A hand-tightened pipe clamp has two arched halves. On the side away from its bolt, this piece ties them together and lets them swing open.

Requirements:
- Turns freely on two parallel pins of 3.52 mm diameter, held 14 mm apart.
- Each end lies in a slot that is 2.2 mm wide at its narrowest, at the pin.
- The slot's floor is 5.4 mm from the pin's centre, on the side facing the pipe, with 0.8 mm radii in its corners.
- Carries 1,050 N of tension between the pins.
- Either face may lie to the front, and either end up.
- Works in room air near a joint baked to 150 °C, and must not rust.
- 50,000 a year.

This is a flat tension piece in a 2.2 mm slot, so 2 mm steel strip suits it, with 0.1 mm free on each side. At 50,000 a year it is pierced and blanked in a progressive die, then tumbled and nickel-plated against rust.

The outline is a plain slot shape, 9.6 mm wide with round ends about the two holes. The 4.8 mm half-width stays 0.6 mm short of the slot floor and, when centred, about 0.07 mm clear of its rounded corners. It also leaves 3 mm of metal beside each hole, 1.5 times the thickness, which pierces cleanly.

The holes are 3.65 mm, 0.13 mm over the pins, so the link turns freely. The net section is (9.6 − 3.65) × 2 = 11.9 mm². At 1,050 N that is 88 MPa, a quarter of the yield of S355. The piece is symmetrical, so it cannot go in the wrong way round.

The part in CadQuery (millimetres):

```python
"""Link."""

import cadquery as cq

LINK_W, LINK_PITCH = 9.6, 14
LINK_T, LINK_HOLE_D = 2, 3.65

link = (
    cq.Workplane("XY")
    .slot2D(LINK_PITCH + LINK_W, LINK_W, 90)
    .extrude(LINK_T / 2, both=True)
    .pushPoints([(0, -LINK_PITCH / 2), (0, LINK_PITCH / 2)])
    .circle(LINK_HOLE_D / 2)
    .cutThruAll()
)

result = link
```
